- Guards the power leads under the driver's platform of a tow tractor against stones, spray and thresholds.
- Datum: floor under the rear axle; x forward, y left, z up (mm).
- Closes against the platform's underside at z = 139.
- Front end meets a bulkhead at x = 503. The bulkhead's cable opening is 116 wide and 34 high, centred at y = -45, z = 120; its rubber edging overlaps the opening's rim by 1 all round.
- Leads: two of 11 mm, three of 9 mm and one of 5 mm, entering from behind at x = 255.
- Chassis sills on both sides reach down to z = 95; stay above them.
- A tag reader occupies y = 70 and beyond.
- Carries only the leads' weight.
- Wanted: 60 a year.

An open channel is enough, because the platform forms its lid. It is laser cut from 3 mm S235 and folded twice with a 4 mm inside radius, then welded to the platform and coated with it.

Outside it measures 130 × 42 mm, which leaves 124 × 39 mm inside. That surrounds the 116 × 34 mm opening and its edging, so the duct's end covers none of it. Side by side the six leads take 54 mm, so they lie in one layer with room between them.

The bottom is at z = 97, 2 mm above the sills, which therefore meet a threshold first. The channel runs from x = 260 to the bulkhead, 243 mm, and its rear end stays open for the leads and for water to leave. On that end's bare laser-cut edge the leads would chafe through and short the battery, so a grommet strip for 3 mm sheet covers it. The strip is about 200 mm long and is glued on after coating and before the leads go in; the welds to the platform start 10 mm from the end, to leave it room. It is at most 1 mm thick on either side of the sheet. Outside, that keeps it 1 mm above the sills; inside, it holds back no more than 1 mm of water, which the coating and the leads' sheaths bear. The duct's left wall keeps 50 mm to the tag reader.

The part in CadQuery (millimetres):

```python
"""Cable duct."""

import cadquery as cq

BEND = {0.8: 4, 2: 2, 3: 4, 4: 4, 6: 8, 8: 10}  # inside radius for each thickness
light_t = 3
floor_t = 6
floor_z = 145
duct_y, duct_w, duct_h = -45, 130, 42  # cable duct under the platform
tower_x = 503

top = floor_z - floor_t
channel = (
    cq.Workplane("YZ", origin=(260, duct_y, top - (duct_h - light_t) / 2))
    .rect(duct_w - 2 * light_t, duct_h - light_t)
    .extrude(tower_x - 260)
    .edges("|X and <Z")
    .fillet(BEND[light_t])
)
duct = (  # after coating, a grommet strip goes on its rear edge, where the leads enter
    cq.Workplane("YZ", origin=(260, duct_y, top - duct_h / 2))
    .rect(duct_w, duct_h)
    .extrude(tower_x - 260)
    .edges("|X and <Z")
    .fillet(BEND[light_t] + light_t)
    .cut(channel)
)

result = duct
```
